- Floor and back of a bench chiller, 21 kg when filled; 1,500 a year.
- Datum: bench level under the front's middle; x right, y rear, z up, mm. Floor underside z = 10, back's outer face y = 420, top cover's underside z = 389.
- Side covers lie against x = ±104. Their M4 screws come at (y, z) = (33, 19), (226, 19), (410, 19), (410, 270), (410, 330).
- Feet, M4 from below: (±78, 60), (±78, 375).
- Cooler, M4 from below: (±92, 164), (±92, 396); 4 mm locating pins at (-50, 164), (-50, 396).
- Pump buffers, M4: x = -77 and -38, y = 35 and 105. Front frame, M4: (±40, 10).
- Three 22 mm hose ports through the back at x = -12, 30, 68, z = 32, each with M3 screws on a 20.5 square and 23 N·m of twist.
- Earth connection at (-58, 52): an M4 press-in stud, flush below, with its ring terminal inside.
- Cooling air enters the back round z = 277; no 12 mm finger may.

Floor and back are one sheet, so the ports and the cooler keep their places to each other without a joint. It is 1.2 mm DC01, punched, folded and powder coated, which needs no tooling of its own at 1,500 a year.

Lips 18 high along floor and back take the covers' screws and stiffen the sheet. With all 206 N midway between feet 315 apart, the moment is 16.2 N·m. The two floor lips alone would see about 130 MPa at a nut hole, and the floor itself helps.

A 1.2 sheet holds under two turns of M4, so the covers and feet get 5.4 holes for clinch nuts. M4 screws that only pass through get 4.5. The earth stud is pressed into a 4.0 hole before coating, and its thread and seat are masked, since paint there would insulate the earth.

The port holes are 22.5. Twist puts 400 N on each M3 screw, or 111 MPa of bearing on the sheet. The air slots are 6 x 26 in four rows of fifteen, too narrow for the finger.

The part in CadQuery (millimetres):

```python
"""Chassis. Floor and rear wall in one sheet"""

import math

import cadquery as cq

WIDTH, DEPTH, BOTTOM, TOP = 210, 420, 10, 390
T, SKIN, LIP, COVER_LIP = 1.2, 1, 18, 20  # chassis sheet, cover sheet and their flanges
INNER = WIDTH / 2 - SKIN
M4, M4_CLEAR, M3_CLEAR, NUT_HOLE = 4, 4.5, 3.4, 5.4
BASE_SCREWS = [(33, 19), (226, 19), (410, 19)]  # y, z
REAR_SCREWS = [(410, 270), (410, 330)]
TOE_SCREWS = [(-40, 10), (40, 10)]  # x, y
FEET = [(x, y) for x in (-78, 78) for y in (60, 375)]
SLOT_W = 6
SLOT_L = 26
SLOT_PITCH = 8
ROW_PITCH = 29.5
SIDE_FAN = (222, 277)
DRAIN_X = -12
OUT_X = 30
RETURN_X = 68
PORT_Z = 32
PUMP_Y = 70
PUMP_MOUNTS = [(x, PUMP_Y + y) for x in (-77, -38) for y in (-35, 35)]
PORT_D = 22
PORT_SCREWS = [(x, y) for x in (-10.25, 10.25) for y in (-10.25, 10.25)]
CORE_Y = 280
DUCT_SCREWS, DUCT_PINS = ([(x, CORE_Y + y) for x in row for y in (-116, 116)] for row in ((-92, 92), (-50,)))
STUDS = [(-58, 52)]


def flange(start, end, way, height, t=T):
    """A square bend of inside radius t and its leg; start to end is the outer corner."""
    edge = cq.Vector(*end) - cq.Vector(*start)
    plane = cq.Plane(origin=start, xDir=cq.Vector(*way).cross(edge), normal=edge)
    outer = 2 * t - 2 * t * math.sqrt(0.5)
    inner = 2 * t - t * math.sqrt(0.5)
    return (
        cq.Workplane(plane)
        .moveTo(0, height)
        .lineTo(0, 2 * t)
        .threePointArc((outer, outer), (2 * t, 0))
        .lineTo(2 * t, t)
        .threePointArc((inner, inner), (t, 2 * t))
        .lineTo(t, height)
        .close()
        .extrude(edge.Length)
    )


half = INNER - 2 * T
sides = (
    flange((INNER, 22, BOTTOM), (INNER, DEPTH - 4, BOTTOM), (0, 0, 1), LIP)
    .union(flange((INNER, DEPTH, BOTTOM + LIP + 2), (INNER, DEPTH, TOP - COVER_LIP), (0, -1, 0), LIP))
    .mirror("YZ", union=True)
)
chassis = (
    cq.Workplane("XY", origin=(0, 0, BOTTOM))
    .box(2 * half, DEPTH - 2 * T, T, centered=(True, False, False))
    .union(flange((half, DEPTH, BOTTOM), (-half, DEPTH, BOTTOM), (0, 0, 1), TOP - SKIN - BOTTOM))
    .union(sides)
)

side_holes = (
    cq.Workplane("YZ")
    .pushPoints(BASE_SCREWS + REAR_SCREWS)
    .circle(NUT_HOLE / 2)
    .extrude(WIDTH / 2, both=True)
)
floor_holes = (
    cq.Workplane("XY", origin=(0, 0, BOTTOM))
    .pushPoints(FEET)
    .circle(NUT_HOLE / 2)
    .pushPoints(DUCT_SCREWS + PUMP_MOUNTS + TOE_SCREWS)
    .circle(M4_CLEAR / 2)
    .pushPoints(DUCT_PINS + STUDS)
    .circle(M4 / 2)
    .extrude(T)
)
ports = [(x, PORT_Z) for x in (DRAIN_X, OUT_X, RETURN_X)]
port_holes = (
    cq.Workplane("XZ", origin=(0, DEPTH, 0))
    .pushPoints(ports)
    .circle(PORT_D / 2 + 0.25)
    .pushPoints([(x + dx, z + dz) for x, z in ports for dx, dz in PORT_SCREWS])
    .circle(M3_CLEAR / 2)
    .extrude(T)
)
slots = (
    cq.Workplane("XZ", origin=(0, DEPTH, SIDE_FAN[1]))
    .rarray(SLOT_PITCH, ROW_PITCH, 15, 4)
    .rect(SLOT_W, SLOT_L)
    .extrude(T)
)

result = chassis.cut(side_holes).cut(floor_holes).cut(port_holes).cut(slots)
```
